The screw of an electric cylinder pushes and pulls with up to 1,500 N, and this part passes that force to the barrel. Datum is the barrel's rear face, z positive into the barrel.

The barrel is 52 mm square with 4 mm corner radii and a 42 mm bore; four M4 screws on a 42 mm square pass through from behind. Two bearings of 26 mm outside diameter stand back to back from z = -18 to z = -2. A retainer with a 26 mm spigot, 2.5 mm long, presses a 0.55 mm shim against them from behind, with up to 8 kN. Its plate must stand 0.05 mm clear of the part until the screws are tightened.

A 14.5 mm spacer turns just in front of the bearings. At the end of its travel the ram's bumper, 40 mm across, lands at z = 3. We build 500 a year.

Bearing seat and barrel spigot must share one axis, or the screw runs crooked in the barrel. I mill the block from 6061-T6 square bar, finish the bore, and cut the spigot from a zero taken in that bore.

The body follows the barrel at 52 mm square and is 21 mm thick. The spigot is 41.98 mm and 3 mm high, and its end face is also the ram's stop.

The seat is 26 mm and 19 mm deep. Spigot, shim and bearings add up to 19.05 mm, which leaves the 0.05 mm gap asked for. A 22 mm hole leaves a shoulder 2 mm wide and 5 mm thick. Under 8 kN of clamping plus 1,500 N of thrust it sees 9,500 / 151 = 63 N/mm², and the spacer turns freely inside it. Four 4.5 mm holes pass the screws. The seat is masked when the block is anodised.

CAD program (OpenSCAD, mm):

```openscad
// Bearing block. Here z = 0 is its own rear face, 21 mm behind the barrel's; z still points into the barrel.

$fn = 96;

SLIP = 0.02;  // a spigot is this much under its bore
EDGE = 0.5;  // chamfer of edges and lead-ins
CLEAR = 4.5;  // clearance hole of an M4 tie screw
BARREL_W = 52;
BARREL_R = 4;
BORE_D = 42;
TIE_PITCH = 42;
BLOCK_T = 21;
BLOCK_SPIGOT_H = 3;
RETAINER_SPIGOT_H = 2.5;
SHOULDER_D = 22;
NIP = 0.05;  // the retainer stands this far (0.03 to 0.08) off the block; the tie screws spring it shut, with about 5 kN on the outer rings
SHIM_T = 0.55;
BEARING_OD = 26;
BEARING_W = 8;
SEAT_L = RETAINER_SPIGOT_H + SHIM_T + 2 * BEARING_W - NIP;

eps = 0.01;

function corners(width, height) =
    [for (c = [[1, 1], [-1, 1], [-1, -1], [1, -1]]) [c[0] * width / 2, c[1] * height / 2]];

TIES = corners(TIE_PITCH, TIE_PITCH);

module rounded_square(width, r) {
    offset(r = r) square(width - 2 * r, center = true);
}

module spigot() {
    r = (BORE_D - SLIP) / 2;
    h = BLOCK_T + BLOCK_SPIGOT_H;
    rotate_extrude()
        polygon([[0, 0], [r, 0], [r, h - EDGE], [r - EDGE, h], [0, h]]);
}

module block() {
    difference() {
        union() {
            linear_extrude(BLOCK_T) rounded_square(BARREL_W, BARREL_R);
            spigot();
        }
        // housing seat 7000
        translate([0, 0, -eps]) cylinder(d = BEARING_OD, h = SEAT_L + eps);
        translate([0, 0, -eps]) cylinder(d = SHOULDER_D, h = BLOCK_T + BLOCK_SPIGOT_H + 2 * eps);
        for (p = TIES)
            translate([p[0], p[1], -eps]) cylinder(d = CLEAR, h = BLOCK_T + 2 * eps);
    }
}

block();
```
